This double-acting piston drives a 25.4 mm rod in a 50.8 mm bore. Datum: its lower face, z up.

- Stops: the cap floor and the gland face are 453 mm apart; the stroke is 355.6 mm.
- Cap floor: supports the piston outside a 42 mm recess.
- Gland: a 44 mm face, inside a 50 mm bore that begins 15 mm below it.
- Rod end: 3/4-16 UNF, 28 mm long with its relief, below a 25.4 mm shoulder chamfered to 23 mm. It must not work loose.
- Bought seal: 6 mm wide, for a 41.8 mm groove floor.
- Two bought wear rings: 12.7 mm wide, 1.5 mm thick.
- Push 28 kN, pull 21 kN, side load 500 N.
- Oil at 138 bar.
- 400 a year.

The stops fix the length: 453 - 355.6 = 97.4 mm. The body is 50.3 mm in diameter and cannot enter the gland's 50 mm bore, so the top 27.4 mm is a 44 mm hub that matches the gland face.

Pushing force passes through the rod's shoulder. Between its 23 mm chamfer and the 19.05 mm thread only 130 mm² bears, so 28 kN makes 215 MPa. That is too near the yield of 6061, about 275 MPa. 7075-T6 yields near 500 MPa and still turns easily.

The rod enters a 20 mm deep pilot of 25.45 mm before the thread, which keeps it square. Thread lock on the rod's thread keeps it from working loose. An M5 set screw through the hub is a second lock: it grips the smooth chromed rod by friction only, so it too is fitted with thread lock.

The wear rings lie on both sides of the seal, 45 mm apart between centres, so the metal does not touch the bore. Lands, grooves and rod socket are turned in one chucking to run true with each other.

The model, in FreeCAD:

```python
"""Piston."""

import math
import FreeCAD as App
import Part
from FreeCAD import Vector

INCH = 25.4
POINT = math.tan(math.radians(20)) / 2  # length of a 140 degree drill point, in diameters

BASE_T = 19
CAP_H = 49
JACKET_L = 408
HEAD_H = 49
RETAINER_T = 19
BOSS_H = 34
Z_JACKET = BASE_T + CAP_H
Z_HEAD = Z_JACKET + JACKET_L
Z_RETAINER = Z_HEAD + HEAD_H
Z_TOP = Z_RETAINER + RETAINER_T
ROD_D = INCH
BORE = 2 * INCH
STROKE = 14 * INCH
CAP_SOCKET = 18
Z_FLOOR = Z_JACKET - CAP_SOCKET
GLAND_L = 75
PISTON_HUB = 44
Z_GLAND = Z_TOP + BOSS_H - GLAND_L
PISTON_L = Z_GLAND - Z_FLOOR - STROKE
ROD_PILOT = 20
ROD_SEAT = ROD_D + 0.05
PISTON_D, HEAD_END = BORE - 0.5, 70
LEAD = 0.5
# diameter, start and width of each groove
WEAR_GROOVES, PISTON_GROOVE = [(47.8, z, 13) for z in (6, 51)], (41.8, 32, 6.5)
ROD_THREAD, ROD_CORE = 19.05, 17.5  # NFPA rod end, 3/4-16 UNF
ROD_TAIL = 28
PISTON_THREAD = ROD_PILOT + ROD_TAIL + 3
PISTON_DRILL = PISTON_THREAD + 4
SET_SCREW_D, SET_SCREW_DEPTH = 5, 13


# Half the section of the piston: radius and height of each corner
r = PISTON_D / 2
points = [(0, 0), (r - LEAD, 0), (r, LEAD)]
for d, start, width in sorted([*WEAR_GROOVES, PISTON_GROOVE], key=lambda groove: groove[1]):
    points += [(r, start), (d / 2, start), (d / 2, start + width), (r, start + width)]
points += [
    (r, HEAD_END - LEAD),
    (r - LEAD, HEAD_END),
    (PISTON_HUB / 2, HEAD_END),
    (PISTON_HUB / 2, PISTON_L - LEAD),
    (PISTON_HUB / 2 - LEAD, PISTON_L),
]

# rod socket
points += [
    (ROD_SEAT / 2 + LEAD, PISTON_L),
    (ROD_SEAT / 2, PISTON_L - LEAD),
    (ROD_SEAT / 2, PISTON_L - ROD_PILOT),
    (ROD_THREAD / 2, PISTON_L - ROD_PILOT),
    (ROD_THREAD / 2, PISTON_L - PISTON_THREAD),
    (ROD_CORE / 2, PISTON_L - PISTON_THREAD),
    (ROD_CORE / 2, PISTON_L - PISTON_DRILL),
    (0, PISTON_L - PISTON_DRILL - ROD_CORE * POINT),
]

section = Part.Face(Part.makePolygon([Vector(x, 0, z) for x, z in [*points, points[0]]]))
piston = section.revolve(Vector(0, 0, 0), Vector(0, 0, 1), 360)

# set screw thread, open into the rod socket
set_screw = Part.makeCylinder(
    SET_SCREW_D / 2,
    SET_SCREW_DEPTH + 1,
    Vector(PISTON_HUB / 2 + 1, 0, PISTON_L - ROD_PILOT / 2),
    Vector(-1, 0, 0),
)

result = piston.cut(set_screw)
Part.show(result)
```
